The 5.9 kg battery of an underwater glider swings ±60° about a central sleeve, between two equal end covers. 40 covers a year; dry inside the hull. Positions are (x, z) from the sleeve's axis, z up.

- Cells: columns 34 mm across, 250 mm long, at (±32, 17); at radius 34 and 68 at 210°, 270° and 330°; at radius 58.9 at 240° and 300°. A 14 mm fuse stick with its socket at (−50, −4) stays reachable.
- Bearing 37 mm outside, 7 mm wide, on the 25 mm end of a 28.6 mm sleeve. It must stand 2 mm proud, to centre a gear.
- The gear has four M4 screws on a 23.5 mm radius.
- M5 screws into four posts at (±23, 37.2) and (±21.8, −71.8).
- A 5 mm stop pin at (0, 45) takes 60 N, 20 mm from the cover. An M3 cable mount sits at (36, 8).
- While swinging, clear a 10 mm screw at (0, 60) and stay within 90 mm radius.

The cover is a flat plate with one accurate seat, so I laser-cut it from 9.53 mm 6061 and then bore and drill it.

The outline runs 17.5 mm outside the outer cell centres. Its largest radius is 85.5 mm, inside the 90 mm limit. Over the top it is an arc of 51.5 mm radius, which leaves 3.5 mm under the screw as the battery swings.

The bearing is pressed into a seat 36.99 mm across and 5 mm deep, which leaves it 2 mm proud for the gear. Behind it a 33 mm hole clears the sleeve and leaves a shoulder for the outer ring.

The thickness gives the stop pin about 9 mm of grip: 60 N, acting 24.5 mm from the middle of that grip, presses the hole with about 23 MPa. It also gives the M4 threads their full length. Five 20 mm windows over the outer cells take out 40 g. Both covers have every hole, so there is one part to stock.

CAD program (CadQuery, mm):

```python
"""Battery cover, lying on its cell side: the brief's (x, z) are x and y here, and z rises from the cells to the mouth of the bearing's seat."""

from math import cos, radians, sin, sqrt
import cadquery as cq


def polar(radius, angle, centre=(0, 0)):
    return (centre[0] + radius * cos(radians(angle)), centre[1] + radius * sin(radians(angle)))


def circle_of(radius, count, first=0):
    return [polar(radius, first + 360 * k / count) for k in range(count)]


def both_sides(*spots):
    return [(side * x, z) for x, z in spots for side in (1, -1)]


CLEAR = {2: 2.2, 3: 3.4, 4: 4.5, 5: 5.5, 6: 6.6}
LEAD_IN = 0.5

DOWEL_GRIP = 0.02
B6805 = (25, 37, 7, 28.8)
SEAT_GRIP = 0.01  # N7
COVER = 9.53
COVER_SEAT = 5
COVER_BORE = 33
COVER_TIE = (36, 8)
STOP_R = 45
STOP_D = 5
CELL_PITCH, COVER_R, COVER_WINDOW_D = 34, 51.5, 20
LOW_CELLS = [polar(2 * CELL_PITCH, a) for a in (210, 270, 330)]
OUTER_CELLS = LOW_CELLS + [polar(sqrt(3) * CELL_PITCH, a) for a in (240, 300)]
PACK_SOCKET = (-50, -4)
FUSE_STICK_D = 14
BATTERY_POSTS = both_sides((23, 37.2), (21.8, -71.8))
WHEEL_BOLTS = circle_of(23.5, 4, 45)

# through the outer cells' centres, and half a cell beyond
cover = (
    cq.Workplane("XY")
    .polyline([polar(CELL_PITCH, 150), *LOW_CELLS, polar(CELL_PITCH, 30)])
    .threePointArc((0, CELL_PITCH), polar(CELL_PITCH, 150))
    .close()
    .offset2D(COVER_R - CELL_PITCH)
    .extrude(COVER)
)
posts = cq.Workplane("XY").pushPoints(BATTERY_POSTS).circle(14 / 2).extrude(COVER)
socket = cq.Workplane("XY").center(*PACK_SOCKET).circle((FUSE_STICK_D + 15) / 2).extrude(COVER)
cover = cover.union(posts).union(socket)

# the bearing's flat-bottomed round seat with its lead-in
cover = (
    cover.faces(">Z").workplane(origin=(0, 0, COVER))
    .cboreHole(COVER_BORE, B6805[1] - SEAT_GRIP, COVER_SEAT)
    .edges(cq.selectors.NearestToPointSelector((0, 0, COVER)))
    .chamfer(LEAD_IN)
)

# windows, the fuse stick's hole, and what drill, tap and reamer take away
cover = (
    cover.faces(">Z").workplane(origin=(0, 0, COVER))
    .pushPoints(OUTER_CELLS).hole(COVER_WINDOW_D)
    .pushPoints([PACK_SOCKET]).hole(FUSE_STICK_D)
    .pushPoints(BATTERY_POSTS).hole(CLEAR[5])
    .pushPoints(WHEEL_BOLTS).hole(4)
    .pushPoints([COVER_TIE]).hole(3)
    .pushPoints([(0, STOP_R)]).hole(STOP_D - DOWEL_GRIP)
    .edges(cq.selectors.NearestToPointSelector((0, STOP_R, COVER)))
    .chamfer(0.3)
)

result = cover
```
